A piston rod pulls and pushes this cross bar, which swings two gripper jaws through 2.5 × 8 mm hardened dowel pins lying across it, 3.7 mm either side of the rod's axis. Taking the pins' line as datum, the rod ends 2 mm below it in a tang with flats 3.47 mm apart and an M2 thread, and must not turn in the bar; the jaws' forks leave a gap 5.2 mm wide and 15 mm long, and a fixed floor lies 4 mm below the datum at the bottom of the stroke. Normal pull is 129 N shared by both pins, but a knock can put 376 N upward on one of them. Yearly need: 800.

The knock on one pin decides the material: 376 N acts 3.7 mm off the rod, and the metal round the holes is thin. 42CrMo4 is milled from prehardened bar, so no heat treatment follows to move the holes.

The bar is 14 × 4.8 × 6.3 mm. Its width leaves 0.2 mm on each side in the forks, and its underside stays 0.7 mm above the floor. The pin holes are 2.48 mm for a press fit and are reamed in one set-up, so the pins lie parallel.

A slot 3.5 mm wide and 1.3 mm deep underneath fits over the tang and stops rotation. An M2 countersunk screw comes down from the top and lies flush. The web between screw hole and pin hole is about 1.25 mm, and the rim beside the screw's head only 0.4 mm. A longer bar would not help: the pins' spacing fixes the first and the forks' gap limits the second.

The part in CadQuery (millimetres):

```python
"""Yoke."""

import cadquery as cq

CLEARANCE = {2: 2.4, 2.5: 2.9, 3: 3.4}
SUNK_HEAD = {1.6: (3, 1), 2: (3.8, 1.2)}  # diameter and height of countersunk heads, ISO 7046 and ISO 14581
EDGE = 0.15  # edge break
LEAD = 0.3  # lead-in of seats and spigots
PRESS = 0.02  # interference of pressed pins, twice the reamed hole's tolerance
PIVOT_X = 12.2
LEVER = 8.5  # pivot to drive pin
DRIVE_PIN_D = 2.5
YOKE_L, YOKE_W, YOKE_SCREW = 14, 4.8, 2
YOKE_ABOVE = 3  # to its top
YOKE_BELOW = 3.3
YOKE_H = YOKE_ABOVE + YOKE_BELOW
YOKE_SINK_D = 4
YOKE_SINK_RIM = SUNK_HEAD[YOKE_SCREW][1] - (YOKE_SINK_D - YOKE_SCREW) / 2  # straight wall above the cone; the head lies flush
TANG_W = 3.5
TANG_SEAT_L = 1.3
DRIVE_X = PIVOT_X - LEVER

yoke = (
    cq.Workplane("XY", origin=(0, 0, -YOKE_BELOW))
    .box(YOKE_L, YOKE_W, YOKE_H, centered=(True, True, False))
    .edges("|Y")
    .chamfer(EDGE)
    .faces("<Z")
    .workplane(origin=(0, 0, 0))
    .rect(TANG_W, 2 * YOKE_W)
    .cutBlind(-TANG_SEAT_L)
    .edges(
        cq.selectors.BoxSelector(
            (-TANG_W, -YOKE_W, -YOKE_BELOW - EDGE),
            (TANG_W, YOKE_W, -YOKE_BELOW + EDGE),
        )
    )
    .chamfer(LEAD)
)

for side in ("<Y", ">Y"):
    yoke = (
        yoke.faces(side)
        .workplane(origin=(0, 0, 0))
        .pushPoints([(-DRIVE_X, 0), (DRIVE_X, 0)])
        .cskHole(DRIVE_PIN_D - PRESS, DRIVE_PIN_D - PRESS + 2 * LEAD, 90)
    )

yoke = (
    yoke.faces(">Z")
    .workplane(origin=(0, 0, 0))
    .hole(YOKE_SINK_D, YOKE_SINK_RIM)
    .faces(">Z")
    .workplane(offset=-YOKE_SINK_RIM, origin=(0, 0, 0))
    .cskHole(CLEARANCE[YOKE_SCREW], YOKE_SINK_D, 90)
)

result = yoke
```
